This is the front of a Schuko socket on a mains cord. Datum: mouth centre, z inward, pins along x.
- Plug: recess 38.5–39.5 across, 17.5 deep; 4.8 mm pins at x ±9.5. Guide lands 34 apart from z 3.5, parted by 5 mm slots.
- Earth strip, 6 × 0.5: back face at z 19.3, arms out to y ±19.8. With their hooks opened from 29 to 33 apart, the arms reach y ±22.4 and the bridge's ends, beyond y ±14, go 0.64 deeper. The strip is held at a central 2.1 hole.
- Earth rivet, 4 mm, at y −9.
- Safety shutter: 25 wide, y −2.9 to 3.3, z 20.15 to 26.65. Its two wings, x 6.5 to 12.5 on each side, are joined by a bridge at z 24.65 to 26.65. It slides 5.8 toward +y and tilts 8.8° on a 4.4 keel along y at z 26.65, from y −5.2 to 6.3. Its spring seats at y 16.3.
- Contact plate, 33.3 across, front at z 27.8. The keel's cradle, 6.4 wide, stands 0.6 out from that front, from y −5.2 to 15.7. A cap's 33.6 spigot is welded in at z 31.2.
- Soft plastic, moulded round it at 15 MPa, must stay out, and on under 60 N.
- 100,000 a year.

The well must be stiff, insulating and weldable, so it is injection moulded in glass-filled PBT, V0, and parted at the back of the floor. With 0.6° of draft the recess runs from 39.2 at the mouth to 38.8 at the floor.

The earth strip lies in a groove 7 wide. Beyond y ±14 the groove is 0.7 deeper, so the bridge's ends can spring, and the channels reach y ±23.3 to give the arms room. A 2 mm peg passes the strip's middle hole and is staked to a 3.2 head.

Behind the 2 mm floor stands a round case with a wall of about 2.4 for the melt's pressure. Walls inside it stop the shutter at y −2.9 and 9.1, and the same walls prop the contact plate at z 27.8. A rail 0.1 in front of the keel keeps it seated. Hollows 0.8 deep round the pin holes take the wing that rises when the shutter tilts. Outside, a 46.5 mm bead keys into the soft body.

The model, in FreeCAD:

```python
"""Well."""

import math

import FreeCAD as App
import Part
from FreeCAD import Vector

DRAFT = 0.6
WALL = 1.3
PLAY = 0.3
WELL_D, WELL_DEEP, HOLE_D, HOLE_PITCH = 39, 17.5, 5.5, 19
GUIDE_GAP, GUIDE_SLOT, GUIDE_Z = 34, 5, 3.5
WELL_OD, FLOOR_T, RIM_R = 43.5, 2, 0.6
BOSS_W, BOSS_Y, BOSS_L, BOSS_R, CHANNEL_W, CHANNEL_Y = 13, 26, 25, 1.2, 7, 23.3
GROOVE_Z, RIVET_Y = 19.3, -9
PEG_D, PEG_HEAD, PEG_K = 2, 3.2, 0.6  # the peg is staked hot over the earth strip
RELIEF_Y, RELIEF = 14, 0.7  # the groove's ends are deeper, so that the earth strip's bridge springs too
BEAD_D, PAD_Z, RIVET_BOSS, PROP_T = 46.5, 21.7, 7, 2
CASE_D, CASE_BORE, WELD_L = 38.4, 33.6, 1.2  # the round case behind the floor, and the shear joint of its cap
EARTH_T = 0.5
RIVET_D = 4
SHUTTER_Y = (-2.9, 3.3)
SHUTTER_Z = 26.65
WING_W = 6
TRAVEL = 5.8
WING_ROOM = 0.8
FLOAT = 1.15
KEEL_D = 4.4
KEEL_Y = (-5.2, 6.3)
KEEL_PLAY = 0.1
CRADLE_W = 6.4
SPRING_L = 10
CARRIER_T = 2.2
FLOOR_Z, CARRIER_Z = WELL_DEEP + FLOOR_T, SHUTTER_Z + FLOAT
CAP_Z = CARRIER_Z + CARRIER_T
CASE_Z = CAP_Z + WELD_L
TUNNEL_Y = KEEL_Y[0] - PLAY, KEEL_Y[1] + SPRING_L
UP = Vector(0, 0, 1)


def inset(height, taper=DRAFT):
    """How far a drafted side moves inwards over a height, up or down."""
    return abs(height) * math.tan(math.radians(taper))


def disc(z, radius, height, taper=DRAFT, y=0):
    """A round block that has its radius at z and narrows with the taper over its height, up or down."""
    base = Vector(0, y, z)
    cone = Part.makeCone(radius, radius - inset(height, taper), abs(height), base, Vector(0, 0, height))
    return cone.rotated(base, UP, 90)  # the seam goes where bosses and channels swallow it


def span(z, x, y, height, taper=DRAFT):
    """A block between two x and two y at z; a single number is a width about the axis."""
    (x0, x1), (y0, y1) = (v if isinstance(v, tuple) else (-v / 2, v / 2) for v in (x, y))
    sections = []
    for h in (0, height):
        d = inset(h, taper)
        corners = [(x0 + d, y0 + d), (x1 - d, y0 + d), (x1 - d, y1 - d), (x0 + d, y1 - d), (x0 + d, y0 + d)]
        sections.append(Part.makePolygon([Vector(px, py, z + h) for px, py in corners]))
    return Part.makeLoft(sections, True, True)


def flared(z, x, y, height):
    """A block that is x by y at z and widens with the draft over its height, up or down."""
    growth = 2 * inset(height)
    return span(z + height, x + growth, y + growth, -height)


def both_sides(near, far):
    """The same range on either side of the axis."""
    return (-far, -near), (near, far)


def bosses(height):
    """The bosses as one rounded bar that narrows from the floor's back over its height, up or down."""
    cx, cy = BOSS_W / 2 - BOSS_R, BOSS_Y - BOSS_R
    sections = []
    for h in (0, height):
        arcs = [
            Part.makeCircle(BOSS_R - inset(h), Vector(x, y, FLOOR_Z + h), UP, start, start + 90)
            for x, y, start in ((cx, cy, 0), (-cx, cy, 90), (-cx, -cy, 180), (cx, -cy, 270))
        ]
        edges = []
        for arc, following in zip(arcs, arcs[1:] + arcs[:1]):
            side = Part.makeLine(arc.valueAt(arc.LastParameter), following.valueAt(following.FirstParameter))
            edges += [arc, side]
        sections.append(Part.Wire(edges))
    return Part.makeLoft(sections, True, True)


def well_shape():
    """The well's outside: tube, bosses, a bead that keys into the soft body, and the round case."""
    shape = (
        disc(0, WELL_OD / 2, WELL_DEEP, -DRAFT)
        .fuse(disc(FLOOR_Z, BEAD_D / 2, -FLOOR_T))
        .fuse(bosses(-FLOOR_Z))
        .removeSplitter()
    )
    rim = min(shape.Faces, key=lambda face: face.CenterOfMass.z)
    shape = shape.makeFillet(RIM_R, rim.Edges)
    return (
        shape
        .fuse(bosses(BOSS_L - FLOOR_Z))
        .cut(disc(FLOOR_Z, WELL_OD / 2, BOSS_L - FLOOR_Z, -DRAFT))
        .cut(flared(FLOOR_Z, CHANNEL_W, 2 * CHANNEL_Y, BOSS_L - FLOOR_Z))
        # back of the groove
        .fuse(span(FLOOR_Z, CHANNEL_W + 2 * WALL, 2 * CHANNEL_Y + WALL, PAD_Z - FLOOR_Z, 0))
        .fuse(disc(CASE_Z, CASE_D / 2, FLOOR_Z - CASE_Z, -DRAFT))
    )


def recess():
    """The room for a plug, less the lands that guide it, with groove and channels for the earth strip."""
    room = disc(0, WELL_D / 2 + 0.1, WELL_DEEP)
    for x in both_sides(GUIDE_GAP / 2, GUIDE_GAP / 2 + 10):
        for y in both_sides(GUIDE_SLOT / 2, GUIDE_SLOT / 2 + 10):
            room = room.cut(span(WELL_DEEP, x, y, GUIDE_Z - WELL_DEEP))
    room = room.fuse(flared(GROOVE_Z, CHANNEL_W, 2 * CHANNEL_Y, -GROOVE_Z))
    for y in both_sides(RELIEF_Y, CHANNEL_Y):
        room = room.fuse(span(GROOVE_Z, CHANNEL_W, y, RELIEF, 0))
    return room


def case_room():
    """The case's inside, less the walls that stop the shutter and prop contact plate and cap against the melt."""
    near, far = SHUTTER_Y[0], SHUTTER_Y[1] + TRAVEL
    tunnel = CRADLE_W + 2 * PLAY
    room = disc(CASE_Z, CASE_BORE / 2, FLOOR_Z - CASE_Z)

    walls = disc(FLOOR_Z, RIVET_BOSS / 2, CARRIER_Z - FLOOR_Z, y=RIVET_Y)
    for x, y in (
        (WELL_D, (near - PROP_T, near)),
        (tunnel + 2 * PROP_T, (TUNNEL_Y[0] - PROP_T, near - PLAY)),
        (WELL_D, (far, far + PROP_T)),
        (tunnel + 2 * PROP_T, (far + PLAY, WELL_D / 2)),
    ):
        walls = walls.fuse(span(FLOOR_Z, x, y, CARRIER_Z - FLOOR_Z))
    walls = (
        walls
        .cut(span(CARRIER_Z, tunnel, TUNNEL_Y, FLOOR_Z - CARRIER_Z))  # for keel and spring
        # the back of the groove, and on it a rail that keeps the keel in its cradle
        .fuse(span(FLOOR_Z, CHANNEL_W + 2 * WALL, WELL_D, PAD_Z - FLOOR_Z, 0))
        .fuse(span(FLOOR_Z, WALL, (near - RIVET_D, WELL_D / 2), SHUTTER_Z - KEEL_D / 2 - KEEL_PLAY - FLOOR_Z, 0))
    )

    room = room.cut(walls)
    half = WING_W / 2 + FLOAT
    for x in both_sides(HOLE_PITCH / 2 - half, HOLE_PITCH / 2 + half):  # the hollows before the wings
        room = room.fuse(span(FLOOR_Z, x, (near, far), -WING_ROOM, 0))
    return room


def well_moulding():
    """The well, with its peg as far as the strip's face."""
    shape = well_shape().cut(recess()).cut(case_room())
    for x in (-HOLE_PITCH / 2, HOLE_PITCH / 2):
        shape = shape.cut(Part.makeCylinder(HOLE_D / 2, FLOOR_T, Vector(x, 0, WELL_DEEP)))
    rivet_hole = disc(GROOVE_Z, (RIVET_D + 0.1) / 2, CARRIER_Z - GROOVE_Z, -DRAFT, RIVET_Y)
    peg = Part.makeCylinder(PEG_D / 2, EARTH_T, Vector(0, 0, GROOVE_Z - EARTH_T))
    return shape.cut(rivet_hole).fuse(peg)


# the peg's head, as staked
peg_head = Part.makeCone(PEG_D / 2, PEG_HEAD / 2, PEG_K, Vector(0, 0, GROOVE_Z - EARTH_T - PEG_K))

result = well_moulding().fuse(peg_head).removeSplitter()
Part.show(result)
```
